- Carries two sensors on top of a field robot's mast.
- Datum: the mast's axis, y forward.
- Below: an aluminium tube, 40 mm outside with a 3 mm wall, to which the part is joined for good.
- Above: a lidar of 0.5 kg with a flat foot 88 mm square. It has four M4 threads on a 60 mm square and is screwed on from below.
- Under the front edge: a camera bracket with a 6 mm flange that begins at y = 36. Two M4 × 12 screws come up through it at (±14, 44), partly under the lidar's foot. Bracket and camera weigh about 0.2 kg.
- Jolts of 2 g, rain and sun.
- Two a year.

The sensors are light, so the plate's thickness follows from the threads. An M4 × 12 screw passes the 6 mm flange and enters 6 mm. In an 8 mm plate that is a sound thread in aluminium, and the screw still ends 2 mm short of the lidar's foot.

The plate is 110 mm square with 6 mm corners. It supports the whole 88 mm foot, and its front edge at y = 55 gives the bracket 19 mm to bear on.

I choose 6061 because it welds to the tube. The outline is laser-cut. Four 4.5 mm holes on the 60 mm square and the two M4 threads are then drilled and tapped in a jig. The lidar's holes lie 42 mm from the axis, well outside the tube and its weld, so a key reaches the screws from below.

The part in build123d (millimetres):

```python
"""Mast head."""

import math
from collections import namedtuple
from functools import cache
from build123d import *

X, Y, Z = Vector(1, 0, 0), Vector(0, 1, 0), Vector(0, 0, 1)
CUT = Mode.SUBTRACT
PITCH = {2.5: 0.45, 3: 0.5, 4: 0.7, 5: 0.8, 6: 1.0, 8: 1.25, 10: 1.5, 25: 1.5}  # metric coarse threads, and that of a gland
CLEAR = {2.5: 2.9, 3: 3.4, 4: 4.5, 5: 5.5, 6: 6.6, 8: 9, 10: 11}  # their clearance holes
LEAD_IN = 0.5
SKIN = 1.5  # the thickness of a plate for which none is given
MAST_HEAD = 110
MAST_HEAD_T = 8
LIDAR_SCREWS = 60
BRACKET_SCREWS = [(-14, 44), (14, 44)]
STOCK = 2
DRAFT = 1.2


def at(origin=(0, 0, 0), z=Z, x=None):
    """The place at origin whose axes point along z and x."""
    return Location(Plane(origin=origin, z_dir=z, x_dir=x if x is not None else X if abs(Vector(z).X) < 0.9 else Y))


def square_of(w, h=None, centre=(0, 0)):
    return [(centre[0] + i * w / 2, centre[1] + j * (h or w) / 2) for i, j in ((-1, -1), (1, -1), (1, 1), (-1, 1))]


def on(spots, z):
    return [(x, y, z) for x, y in spots]


def corners(w, h, r, centre=(0, 0)):
    """A rectangle with round corners, as an outline."""
    return [(x, y, r) for x, y in square_of(w - 2 * r, h - 2 * r, centre)]


def outline(spots, inset=0.0, z=0.0):
    """The face inside round corners (x, y, radius) that are joined by their tangents."""
    spots, edges = [(Vector(x, y, z), r - inset) for x, y, r in spots], []
    normals = []
    for (a, ra), (b, rb) in zip(spots, spots[1:] + spots[:1]):
        normals.append(math.atan2((b - a).Y, (b - a).X) - math.acos((ra - rb) / (b - a).length))
    for k, (centre, r) in enumerate(spots):
        before, after = normals[k - 1], normals[k]
        sweep = (after - before) % math.tau if r > 0 else -((before - after) % math.tau)
        rim = lambda angle, c=centre, r=r: c + Vector(math.cos(angle), math.sin(angle)) * r
        edges.append(Edge.make_three_point_arc(rim(before), rim(before + sweep / 2), rim(after)))
        edges.append(Edge.make_line(rim(after), rim(after, *spots[(k + 1) % len(spots)])))
    return Face(Wire(edges))


def slab(spots, z0, z1, edge=0, inset=0.0, draft=DRAFT, top=None):
    """An outline raised from z0 to z1 with draft, or lofted to a second outline, with its far edge rounded."""
    lean = 0 if top else abs(z1 - z0) * math.tan(math.radians(draft))
    if lean or top:
        solid = Solid.make_loft([outline(spots, inset, z0).outer_wire(), outline(top or spots, inset + lean, z1).outer_wire()], ruled=True)
    else:
        solid = Solid.extrude(outline(spots, inset, z0), (0, 0, z1 - z0))
    return solid.fillet(edge, solid.faces().sort_by(Axis.Z)[-1 if z1 > z0 else 0].edges()) if edge else solid


def peg(d, z0, z1, centre=(0, 0), draft=2):
    """A round boss, d across at z1 and wider by its draft at z0."""
    foot = d / 2 + abs(z1 - z0) * math.tan(math.radians(draft))
    plane = Plane((*centre, z0), x_dir=X, z_dir=Z if z1 > z0 else -Z)
    return Solid.make_cone(foot, d / 2, abs(z1 - z0), plane) if draft else Solid.make_cylinder(d / 2, abs(z1 - z0), plane)


def spun(points, place=Location()):
    """The solid that a section of (radius, z) sweeps about Z."""
    return Solid.revolve(Face(Wire.make_polygon([(r, 0, z) for r, z in points])), 360, Axis.Z).moved(place)


def block(x0, x1, y0, y1, z0, z1, r=0, mode=Mode.ADD):
    """In the open BuildPart: a box, with its edges along Z rounded."""
    (x0, x1), (y0, y1), (z0, z1) = sorted((x0, x1)), sorted((y0, y1)), sorted((z0, z1))
    box = Solid.make_box(x1 - x0, y1 - y0, z1 - z0, Plane((x0, y0, z0)))
    add(box.fillet(r, box.edges().filter_by(Axis.Z)) if r else box, mode=mode)


Cut = namedtuple("Cut", "kind way spots d depth more", defaults=(0, 0, None))


def drilled(way, spots, d, depth, countersink=None):
    return Cut("drill", way, spots, d, depth, countersink)


def tapped(way, spots, m, depth):
    return Cut("tap", way, spots, m, depth)


def removed(cut):
    """The solids that a cut takes away."""
    r, deep, tip = cut.d / 2, -cut.depth, math.tan(math.radians(20))
    if cut.kind == "face":
        shape = Solid.make_box(1200, 1200, 40, Plane((-600, -600, 0)))
    elif cut.kind == "pocket":
        shape = slab(corners(*cut.more, cut.d), deep, STOCK + 1, draft=0)
    elif cut.kind == "slot":
        u, v, _ = Plane(at(z=cut.way)).to_local_coords(cut.more)
        shape = slab([(-u, -v, r), (u, v, r)], deep, STOCK + 1, draft=0)
    elif cut.kind in ("collar", "spigot"):
        edge = [(r, -LEAD_IN), (r - LEAD_IN, 0), (r - LEAD_IN, STOCK + 1)] if cut.kind == "spigot" else [(r, STOCK + 1)]
        shape = spun([(r, deep), *edge, (cut.more / 2, STOCK + 1), (cut.more / 2, deep)])
    elif cut.kind == "seat":
        shape = spun([(0, deep), (r, deep), (r, -LEAD_IN), (r + LEAD_IN, 0), (0, 0)])
    elif cut.kind in ("bore", "sink"):
        shape = peg(cut.d, deep, STOCK + 1, draft=0)
    elif cut.kind == "drill":
        mouth = [(r, r - cut.more / 2), (cut.more / 2, 0)] if cut.more else [(r, 0)]
        shape = spun([(0, deep - r * tip), (r, deep), *mouth, (0, 0)])
    else:
        core, past = (r - PITCH[cut.d] / 2, 3 * PITCH[cut.d]) if cut.kind == "tap" else (r - 0.1, 1.5)
        shape = spun([(0, deep - past - core * tip), (core, deep - past), (core, deep), (r, deep), (r, 0), (0, 0)])
    return [shape.moved(at(spot, cut.way)) for spot in cut.spots]


def machine(cuts):
    """In the open BuildPart: makes the cuts, the holes last."""
    holes = [cut for cut in cuts if cut.kind in ("drill", "tap", "ream")]
    for cut in cuts:
        if cut not in holes:
            add(removed(cut), mode=CUT)
    if holes:
        add([solid for cut in holes for solid in removed(cut)], mode=CUT)


def plate(w, h, t=SKIN, r=0, centre=(0, 0)):
    block(centre[0] - w / 2, centre[0] + w / 2, centre[1] - h / 2, centre[1] + h / 2, 0, t, r)


MAST_HEAD_CUTS = [tapped(Z, on(BRACKET_SCREWS, MAST_HEAD_T), 4, MAST_HEAD_T + 2), drilled(Z, on(square_of(LIDAR_SCREWS), MAST_HEAD_T), CLEAR[4], MAST_HEAD_T + 1)]


@cache
def mast_head_blank():
    with BuildPart() as part:
        plate(MAST_HEAD, MAST_HEAD, MAST_HEAD_T, 6)
    return part.part


@cache
def make_mast_head():
    with BuildPart() as part:
        add(mast_head_blank())
        machine(MAST_HEAD_CUTS)
    return part.part


result = make_mast_head()
```
